Customers add a camera to a robot arm and run its lead along the links. This small part holds the lead down.

- Lead: up to 6 mm across, fitted or removed without taking off its plug. It must slide freely as the arm moves.
- Seat: a flat face on the link, 38 mm wide and plastic over the middle 28 mm, with the lead running along its middle.
- Two Ø2.3 pilot holes, 8 mm deep, lie 10.5 mm either side of the middle. They suit 2.9 × 9.5 thread-forming screws with Ø5.5 heads.
- Another part of the arm swings past 11 mm above the face.
- Students will tug at the lead.
- 1,600 a year.

The plug can't be threaded through, so the clip is a bridge that goes over the lead and is then screwed down. The link's own face closes the tunnel.

The tunnel is 7 mm wide and 6.3 mm high with a round top, so a 6 mm lead slides without being pinched. Side walls of 2 mm and a 1.7 mm crown give an arch 11 wide and 8 high, 3 mm below whatever swings past. Its top corners are chamfered.

The foot is 28 × 7 mm and 2 mm thick. That leaves 7.5 mm of the screw in an 8 mm pilot hole, and the screw heads stand 2.25 mm clear of the arch.

PA12 is tough enough for tugs. Powder printing makes the clip in bulk with no tool, and so small a part packs densely in the build.

The part in FreeCAD (millimetres):

```python
"""Cable clip."""

import FreeCAD as App
import Part
from FreeCAD import Vector

CLIP_PITCH, CLIP_FOOT = 21, 2


def drill(shape, places, d, depth):
    for place in places:
        shape = shape.cut(Part.makeCylinder(d / 2, depth, place - Vector(0, 0, depth)))
    return shape


def slot(a, b, width, normal):
    end = (b - a).normalize() * (width / 2)
    side = end.cross(normal)
    edges = [
        Part.LineSegment(a + side, b + side).toShape(),
        Part.Arc(b + side, b + end, b - side).toShape(),
        Part.LineSegment(b - side, a - side).toShape(),
        Part.Arc(a - side, a - end, a + side).toShape(),
    ]
    return Part.Face(Part.Wire(edges))


foot = slot(
    Vector(0, -CLIP_PITCH / 2, 0), Vector(0, CLIP_PITCH / 2, 0), 7, Vector(0, 0, 1)
).extrude(Vector(0, 0, CLIP_FOOT))

arch = Part.Face(Part.makePolygon([
    Vector(-3.5, -5.5, 0),
    Vector(-3.5, 5.5, 0),
    Vector(-3.5, 5.5, 6),
    Vector(-3.5, 3.5, 8),
    Vector(-3.5, -3.5, 8),
    Vector(-3.5, -5.5, 6),
    Vector(-3.5, -5.5, 0),
])).extrude(Vector(7, 0, 0))

cable = slot(
    Vector(-4, 0, -2.8), Vector(-4, 0, 2.8), 7, Vector(1, 0, 0)
).extrude(Vector(8, 0, 0))

p = foot.fuse(arch).removeSplitter().cut(cable)
p = drill(p, [Vector(0, side * CLIP_PITCH / 2, CLIP_FOOT) for side in (1, -1)], 3.2, CLIP_FOOT)

result = p.removeSplitter()
Part.show(result)
```
